- Front of a teaching handle on a welding robot; holds a thumb joystick and three push buttons.
- Datum: the top edge of the handle's sloping face, on its middle line.
- The face is 56 mm wide and flat from 0 to 158.5 mm. A pocket 42 mm wide, from 12 to 147 mm, lies behind the controls.
- The handle's M3 threads are at 6 and 153 mm, 20 mm either side of the middle.
- Joystick: 22 mm thread, base 38 mm square, centred at 33 mm.
- Buttons: 12 mm threads, heads 14 mm across, nuts 16.2 mm over corners; centres at 98, 119 and 137 mm.
- A hard push on a button: 100 N.
- Gloves, spatter and frequent wiping; the tumbler takes pieces up to 300 mm.
- 300 a year.

Gloved thumbs push hard here, over a pocket that gives no support. The panel bridges 42 mm; 100 N in the middle makes 1,050 N mm. If only the 5.7 mm strip between two button holes carried it, 3 mm aluminium would see 1,050 / 8.55 = 123 MPa, well within 6061-T6.

All features lie in one plane, so the laser cuts outline and holes together: 22.4 mm for the joystick, 12.3 mm for the buttons and four of 3.4 mm for the screws. Each hole has 0.3 or 0.4 mm of play.

The panel is 157 × 56 mm and runs from 1 to 158 mm, which keeps it just clear of the end of the flat. Its corners are rounded to 2 mm. At this length it fits the tumbler, which takes off the cut edges. Anodising then gives a hard surface that wipes clean.

The part in CadQuery (millimetres):

```python
"""Key panel."""

import cadquery as cq

CLEAR = {2: 2.4, 2.5: 2.9, 3: 3.4, 4: 4.5, 5: 5.5, 6: 6.6, 8: 9, 10: 11}
HANDLE_W = 56
PANEL_T = 3
PANEL_FROM = 1
PANEL_TO = 158
STICK_AT, KEYS_AT, PANEL_SCREWS = 33, (98, 119, 137), (6, 153)
PANEL_SPOTS = [(-s, side * (HANDLE_W / 2 - 8)) for s in PANEL_SCREWS for side in (-1, 1)]

panel = (
    cq.Workplane("XY")
    .center(-(PANEL_FROM + PANEL_TO) / 2, 0)
    .rect(PANEL_TO - PANEL_FROM, HANDLE_W)
    .extrude(PANEL_T)
    .edges("|Z")
    .fillet(2)
)
for spots, d in (([(-STICK_AT, 0)], 22.4), ([(-s, 0) for s in KEYS_AT], 12.3), (PANEL_SPOTS, CLEAR[3])):
    holes = cq.Workplane("XY").pushPoints(spots).circle(d / 2).extrude(PANEL_T)
    panel = panel.cut(holes)

result = panel
```
